A link 1,230 mm between pins keeps a robot's rocker upright while the lower arm swings. Each end turns on a fixed pin with two taper roller bearings, 40 × 68 × 19, a seal 8 mm wide on the pin's side, and a sunk lock nut and cap on the other. The link takes 10 kN either way along the line of its pins. At the end of the swing a round iron flange of 223 mm radius, in the link's own plane, has its centre 361 mm along from the lower pin and 234 mm to one side. Stretch or bend in the link tilts the carton. The maker needs 300 a year.

A straight bar loses to the flange, whose edge comes within 11 mm of the line between the pins. A bar of useful depth would run into it, so the link bows away to the other side, by about 120 mm at most.

The bow turns the pull into bending: 10 kN × 0.122 m = 1.22 kN m. Where it bows most, about 430 mm along from the lower pin, the body is 72 mm deep and 44 mm thick. With its rounded edges taken off and the pull itself added, that gives about 39 MPa. Ductile iron bears that easily and is stiffer than aluminium, which matters more here.

A deeper bow loses, as the link must not stretch. One of about 240 mm would pass the flange by some 200 mm, but at 10 kN its pins would move about 1.8 mm apart or together, which tilts the rocker, held 430 mm from its pivot, by 0.24° or more. At about 120 mm the bow still passes the flange by 90 mm. The pins then move about 0.4 mm, which tilts the rocker by 0.05° or more.

Sand casting gives the bow at no extra cost. The body has 1.5° of draft to both sides of its middle plane and edges of R10. The eyes are 72 mm wide, to hold bearings, seal, nut and cap. They are bored from each side in one clamping, which keeps the two axes parallel. Four small holes along the body screw it to the machine's table. Two 20 mm holes lie near the upper end.

The part in build123d (millimetres):

```python
"""Levelling link."""

import math
from collections import namedtuple
from functools import cache
from build123d import *

X = Vector(1, 0, 0)
Z = Vector(0, 0, 1)
LOWER_ARM_L = 1230
DRAFT, STOCK, LEAD_IN = 1.5, 4, 0.8
RIM_BREAK = 1.5
PRESS = 0.08
Bearing = namedtuple("Bearing", "name bore od t b c roller n angle lean apex s grams shoulder")  # shoulder: the bore that clears the cage, where the cored hole is less
Pivot = namedtuple("Pivot", "bearing collar seal_w nut_d nut_w pitch eye reach head_d head_t screw screws circle press", defaults=(PRESS,))  # reach: from the eye's middle to the shaft's head
BEARING_32008 = Bearing("32008", 40, 68, 19, 19, 14.5, 6.6, 22, 13.856, 12.358, -114.304, 126.157, (89, 181), 61)
BEARING_30216 = Bearing("30216", 80, 140, 28.25, 26, 22, 14.1, 21, 15.996, 14.195, -202.961, 224.28, (528, 1072), None)
STUB = Pivot(BEARING_32008, 50, 8, 58, 9, 1.5, 72, 84, 82, 10, 6, 4, 66)
ELBOW = Pivot(BEARING_30216, 100, 12, 105, 15, 2, 176, 143, 158, 14, 8, 6, 136)
ROCKER = ELBOW._replace(eye=108, press=0.11)  # its cups stay tight in the aluminium up to 70 C


def polar(r, angle, z=0):
    return Vector(r * math.cos(math.radians(angle)), r * math.sin(math.radians(angle)), z)


def outline(circles, less=0.0, z=0.0):
    """A closed line that runs anticlockwise round circles (x, y, r), like a belt. A negative r is a hollow, whose deepest point lies at x, y."""
    chords = [Vector(b[1] - a[1], a[0] - b[0]) for a, b in zip(circles[-1:] + circles, circles[1:] + circles[:1])]
    circles = [(x - r * n.X / n.length, y - r * n.Y / n.length, r) if r < 0 else (x, y, r) for (x, y, r), n in zip(circles, chords)]
    normals = [math.degrees(math.atan2(b[1] - a[1], b[0] - a[0]) - math.acos((a[2] - b[2]) / math.dist(a[:2], b[:2]))) for a, b in zip(circles, circles[1:] + circles[:1])]
    arcs = []
    for (x, y, r), come, go in zip(circles, normals[-1:] + normals, normals):
        turn = (go - come) % 360 - 360 * (r < 0)
        arcs.append([Vector(x, y, z) + polar(r - less, come + turn * f) for f in (0, 0.5, 1)])
    return Wire([e for a, b in zip(arcs, arcs[1:] + arcs[:1]) for e in (Edge.make_three_point_arc(*a), Edge.make_line(a[2], b[0]))])


def slab(circles, z0, z1, parting=0.0, edge=0.0, at=Plane.XY):
    """An outline from z0 to z1 with draft away from the parting, and its edges rounded; edge may be (below, above)."""
    levels = [z0, parting, z1] if z0 < parting < z1 else [z0, z1]
    widest = min(abs(z - parting) for z in levels)
    solid = Solid.make_loft([outline(circles, (abs(z - parting) - widest) * math.tan(math.radians(DRAFT)), z) for z in levels], ruled=True)
    for z, r in zip((z0, z1), edge if isinstance(edge, tuple) else (edge, edge)):
        if r:
            solid = solid.fillet(r, [e for e in solid.edges() if abs(e.center().Z - z) < 1e-4])
    return at * solid


def boss(x, y, r, z0, z1, parting=0.0, at=Plane.XY, broken=False):
    """A round boss with draft away from the parting; r holds at its narrower end. broken: its ends keep a chamfer once they are faced."""
    rim = (STOCK + RIM_BREAK) * broken
    levels = [z0 + rim, parting, z1 - rim] if z0 < parting < z1 else [z0 + rim, z1 - rim]
    far = max(abs(z - parting) for z in (z0, z1))
    wall = [(r + (far - abs(z - parting)) * math.tan(math.radians(DRAFT)), z) for z in levels]
    if broken:
        wall = [(wall[0][0] - rim, z0), *wall, (wall[-1][0] - rim, z1)]
    return at * Pos(x, y) * spun([(0, z0), *wall, (0, z1)])


def spun(profile):
    """A profile of (r, z) turned about z."""
    return Solid.revolve(Face(Wire.make_polygon([(r, 0, z) for r, z in profile])), 360, Axis.Z)


def fused(first, *rest):
    for solid in rest:
        first = first + solid
    return first


Seat = namedtuple("Seat", "at up d depth cored fit", defaults=(0, False))  # a round face or bore; at: the middle of its mouth; cored: the hole that is there before
Flat = namedtuple("Flat", "at up length width depth")  # a faced rectangle
Drilling = namedtuple("Drilling", "at up d depth tap thread ream sink pitch", defaults=(0, 0, False, None, 0))  # sink: a counterbore (d, depth); pitch: if it is fine


def facing(at, up):
    """The plane at a place that looks along up."""
    return Plane(Vector(at), x_dir=X if abs(up.X) < 1e-6 else Z.cross(up), z_dir=up)


def faced(at, up, d, cored=0, stock=STOCK):
    return Seat(Vector(at) + up * stock, up, d, stock, cored)


def bored(at, up, d, depth, cored):
    return Seat(Vector(at), up, d, depth, cored, True)


def tool_shape(cut):
    """What a machined feature takes away."""
    if isinstance(cut, Flat):
        return facing(cut.at, cut.up) * Pos(-cut.length / 2, -cut.width / 2, -cut.depth) * Solid.make_box(cut.length, cut.width, cut.depth + 1)
    r = cut.d / 2
    if isinstance(cut, Seat):
        wall = [(0, -cut.depth), (r, -cut.depth), *([(r, -LEAD_IN), (r + LEAD_IN, 0)] if cut.fit else [])]
    else:
        wall = [(0, -cut.depth - 0.3 * cut.d), (r, -cut.depth)]
        if cut.tap:
            wall = wall + [(r, -cut.thread), (cut.tap / 2, -cut.thread)] if cut.thread < cut.depth else [(0, -cut.depth), (cut.tap / 2, -cut.depth)]
        if cut.sink:
            wall += [(wall[-1][0], -cut.sink[1]), (cut.sink[0] / 2, -cut.sink[1])]
    return facing(cut.at, cut.up) * spun([*wall, (wall[-1][0], 1), (0, 1)])


def machine(seats=(), holes=()):
    """Cuts faces and bores, then holes, from the part that is being built."""
    for seat in seats:
        add(tool_shape(seat), mode=Mode.SUBTRACT, clean=False)
    if holes:
        add([tool_shape(hole) for hole in holes], mode=Mode.SUBTRACT, clean=False)


def seat_depths(p):
    """How deep the bearings lie in an eye: on the side of the shaft's head, and on the other."""
    near = p.seal_w + 2 + p.bearing.t
    return near, near + (p.nut_w + 1 if p in (STUB, ROCKER) else 0)


def eye_cored(p):
    return p.bearing.od - 18


def eye_seats(p, at, face_d):
    """An eye: two faces, two bearing seats and the shoulder between them."""
    seats = []
    for up, depth in zip((Z, -Z), seat_depths(p)):
        mouth = Vector(at) + up * (p.eye / 2)
        seats += [faced(mouth, up, face_d, eye_cored(p)), bored(mouth, up, p.bearing.od - p.press, depth, eye_cored(p))]
    if p.bearing.shoulder:
        near, far = seat_depths(p)
        seats.append(Seat(Vector(at) + Z * (p.eye / 2 - near), Z, p.bearing.shoulder, p.eye - near - far + 0.5, eye_cored(p)))
    return seats


def eye_core(p, at):
    return boss(at[0], at[1], eye_cored(p) / 2, at[2] - p.eye / 2 - 30, at[2] + p.eye / 2 + 30, at[2])


LINK_EYES = [(0, 0, 0), (LOWER_ARM_L, 0, 0)]
LEVEL_BOW = [(0, 0, 41), (430, 86, -690), (LOWER_ARM_L, 0, 41), (430, -604, 762)]  # no deeper, as the stretch grows with the square of the bow
LEVEL_LINK_SEATS = [s for eye in LINK_EYES for s in eye_seats(STUB, eye, 100)]
LEVEL_LINK_HOLES = [Drilling(Vector(x, y, 22), Z, 20, 45) for x, y in ((920, 51), (980, 41))]
LEVEL_LINK_FIXTURE = [Drilling(Vector(x, y, 22), Z, 6.8, 45) for x, y in ((85, 37), (400, 121), (850, 63), (1130, 16))]  # along its middle line


def stub_eye(x=0, broken=False):
    return boss(x, 0, 45, -STUB.eye / 2 - STOCK, STUB.eye / 2 + STOCK, broken=broken)


@cache
def levelling_link_skin():
    return fused(slab(LEVEL_BOW, -22, 22, edge=10), *(stub_eye(x, broken=True) for x in (0, LOWER_ARM_L)))


def levelling_link_core():
    return Compound([eye_core(STUB, eye) for eye in LINK_EYES])


with BuildPart() as link:
    add(levelling_link_skin())
    add(levelling_link_core(), mode=Mode.SUBTRACT)
    machine(LEVEL_LINK_SEATS, LEVEL_LINK_HOLES + LEVEL_LINK_FIXTURE)

result = link.part
```
